Background: a bathroom cabinet has two loose shelves for bottles, so 400 a year. The user moves them without tools.

Requirements, measured back from the case front:
- The sides are 276 apart. In each, two pins 5 in diameter stand out 7.5, at 30 and 100. Each has a collar 7 in diameter and 1.5 thick against the side.
- The door's catch reaches back to 13, and the back panel starts at 118.
- Bottles are up to 80 in diameter; the load is 3 kg, spread.
- Sag must stay under 1 mm.
- The shelf must not slide forward when a bottle is pulled out.
- It must stand steam and drips, and it is hidden while the door is shut.

Being hidden and lightly loaded, this can be planed pine, sawn to 272 x 100 x 9 and oiled all over. At that length it has 0.5 mm of play at each end between the pin collars, and it lies from 16 to 116 behind the case front, clear of catch and back.

Sag under 30 N is 5 x 30 x 272³ / (384 x 9,000 x 6,075) = 0.14 mm.

To stop it sliding, four notches are routed in the underside, 14 and 84 mm from the front edge. They are 6 wide for the 5 mm pins and 3 deep, so the shelf must be lifted 3 mm before it comes forward, and 6 mm of wood is left above. Each notch runs 9 mm in from the end, including the cutter's round end, while the pin reaches about 5.5 mm under the shelf.

The part in CadQuery (millimetres):

```python
"""Shelf; the origin is the middle of its lower front edge, 16 behind the case front."""

import cadquery as cq

WIDTH = 298
BOARD = 11
INNER = WIDTH - 2 * BOARD
SHELF_L, SHELF_W, SHELF_T, SHELF_Y = INNER - 4, 100, 9, 16
PIN_Y = (30, 100)
NOTCH_L, NOTCH_W, NOTCH_DEEP = 6, 6, 3  # they seat a shelf on its pins

notches = (
    cq.Workplane("XY")
    .pushPoints([(hand * SHELF_L / 2, y - SHELF_Y) for hand in (-1, 1) for y in PIN_Y])
    .slot2D(2 * NOTCH_L + NOTCH_W, NOTCH_W)
    .extrude(NOTCH_DEEP)
)

result = (
    cq.Workplane("XY")
    .box(SHELF_L, SHELF_W, SHELF_T, centered=(True, False, False))
    .cut(notches)
)
```
